Each leg of a patient hoist ends at the rear in a braked castor, and this bracket joins the two. Datum is the castor's stem axis at the face it is screwed against.

The stem is M10 × 1.5 with 10 mm of thread above that face. The leg is a box tube, 30 wide and 60 high, cut off at 45 degrees. Its top corner is 107 ahead of the datum and 5 below; its bottom corner is 167 ahead and 65 below. The open tube end should be closed.

The castor swivels all round. Its brake tab sweeps a 92 mm radius, 15 below the datum, and the wheels touch the floor 30 mm off the stem axis. Upward load is 0.65 kN in use and 0.9 kN at proof, with no lasting bend. The hoist is cleaned wet. We need 6,000 a year.

The stem needs 10 mm of thread, so I make the whole bracket from 10 mm S355 plate and tap it directly; no nut is needed. It is laser-cut 30 wide, like the leg, and folded once.

The flat part runs forward over the castor. Then it bends down 45 degrees and lies against the leg's slanted end along its whole length, which closes the tube and gives a long weld.

The worst bending is at the leg's top corner, with the wheel trailing away from it. That is 0.9 kN × (107 + 30) mm = 123 N·m on 500 mm³, or 247 MPa against a yield of 355.

The corner's underside is 88 mm ahead of the stem, with a 12 mm inside radius. The sloping part passes the tip of the brake tab by about 8 mm. Beyond the stem the plate runs on for 24 mm and ends in a rounded nose.

CAD program (FreeCAD, mm):

```python
"""Rear bracket. The origin is the stem's axis at the plate's underside; the part is drawn with the leg toward -x, so ahead is -x."""

import math
import FreeCAD as App
import Part
from FreeCAD import Vector


def sin(angle):
    return math.sin(math.radians(angle))


def cos(angle):
    return math.cos(math.radians(angle))


def tan(angle):
    return math.tan(math.radians(angle))


def slant(length, angle):
    """A step along x and z, rising at that angle."""
    return length * cos(angle), length * sin(angle)


LEG_TUBE = dict(w=30, h=60)
THICK_PLATE = 10
BASE_Z = 83
LEG_REAR, MITRE = -61, 45
REAR_X, REAR_H = -198, 118
STEM_D = 10
BRACKET_NOSE = 24
BRACKET_R = 12
REAR_RUNS = (  # a bracket's underside: from the stem to the corner, and from there down the leg's mitre
    LEG_REAR - REAR_X - THICK_PLATE / sin(MITRE) - (REAR_H - BASE_Z) / tan(MITRE),
    (REAR_H - BASE_Z + LEG_TUBE["h"] / 2) / sin(MITRE) + THICK_PLATE / tan(MITRE))


def edge_at(shape, x, y, z):
    """The edge whose middle is nearest to that point."""
    point = Vector(x, y, z)
    return min(shape.Edges, key=lambda edge: (edge.CenterOfMass - point).Length)


def castor_bracket(reach, drop):
    width = LEG_TUBE["w"]
    dx, dz = slant(drop, MITRE)
    tx, tz = slant(THICK_PLATE, MITRE + 90)  # across the plate, at its slanted end
    outer_corner = -reach - THICK_PLATE * tan(MITRE / 2)
    outline = [Vector(x, -width / 2, z) for x, z in [
        (BRACKET_NOSE, 0),
        (-reach, 0),
        (-reach - dx, -dz),
        (-reach - dx + tx, -dz + tz),
        (outer_corner, THICK_PLATE),
        (BRACKET_NOSE, THICK_PLATE),
    ]]
    profile = Part.Face(Part.makePolygon(outline + outline[:1]))
    bracket = profile.extrude(Vector(0, width, 0))
    bracket = bracket.makeFillet(BRACKET_R, [edge_at(bracket, -reach, 0, 0)])
    bracket = bracket.makeFillet(BRACKET_R + THICK_PLATE, [edge_at(bracket, outer_corner, 0, THICK_PLATE)])
    nose_edges = [edge_at(bracket, BRACKET_NOSE, y, THICK_PLATE / 2) for y in (-width / 2, width / 2)]
    bracket = bracket.makeFillet(width / 2 - 1, nose_edges)
    return bracket.cut(Part.makeCylinder(STEM_D / 2, THICK_PLATE))


result = castor_bracket(*REAR_RUNS)
Part.show(result)
```
